A loose teapot lid must stay on, untouched, while the pot is tilted to 70°, and still lift straight off. This ring under the lid sees to that. Datum is the inner edge of the mouth's seat. The mouth is bored to 70 mm for 7 mm down and is wider below. The lid's underside, to which the ring is joined by heat, is a cone falling outward at 10° and rests on the seat out to 36.5 mm radius. The complete lid weighs 80 g, with its centre of mass about 4.5 mm above the datum. Both ring and bore are plated afterwards, 0.02 mm on each face. It lives in steam and, when the pot is full, dips into the tea; 300 are made yearly.

The skirt is turned from nickel silver tube with a 1 mm wall, its top edge cut to the lid's 10° cone for brazing. Heat may pull it oval, so the outside is milled true afterwards, to 69.7 mm. That leaves 0.3 mm of play on diameter, 0.22 mm once both faces are plated.

For the top 2 mm the outside is 0.2 mm smaller in radius. This gives the braze fillet and the cutter room, and means that the skirt bears on the bore from 2 mm down.

The centre of mass is then 6.5 mm above that contact, and the lid tips over the seat's edge at 36.5 mm. The ratio gives about 80°, against the 70° asked.

The skirt is 8 mm deep, so it uses the whole bore. A 0.4 mm chamfer at the bottom helps it find the mouth.

CAD program (CadQuery, mm):

```python
"""Lid skirt, drawn where it sits on the pot: z = 0 is under the pot's foot, and the datum, the seat's inner edge, is at z = RIM_Z."""

from math import radians, tan
import cadquery as cq

MOUTH_D = 70
RIM_Z = 118
BRIM_SLOPE = 10
SKIRT_PLAY, SKIRT_WALL, SKIRT_DEPTH = 0.3, 1, 8  # trued after brazing; the plating takes 0.08 of the play
RUN_OUT_L, RUN_OUT_DEPTH = 2, 0.2  # room under the brim for the braze and the cutter


def seat(r):
    """A point of the cone on which the lid's brim rests."""
    return r, RIM_Z - (r - MOUTH_D / 2) * tan(radians(BRIM_SLOPE))


def skirt_section():
    out = (MOUTH_D - SKIRT_PLAY) / 2
    bottom = RIM_Z - SKIRT_DEPTH
    chamfer = 0.4
    return cq.Workplane("XZ").polyline([
        seat(out - RUN_OUT_DEPTH), seat(out - SKIRT_WALL), (out - SKIRT_WALL, bottom),
        (out - chamfer, bottom), (out, bottom + chamfer),
        (out, RIM_Z - RUN_OUT_L), (out - RUN_OUT_DEPTH, RIM_Z - RUN_OUT_L),
    ]).close()


section = skirt_section()

result = section.revolve(360, (0, 0, 0), (0, 1, 0))
```
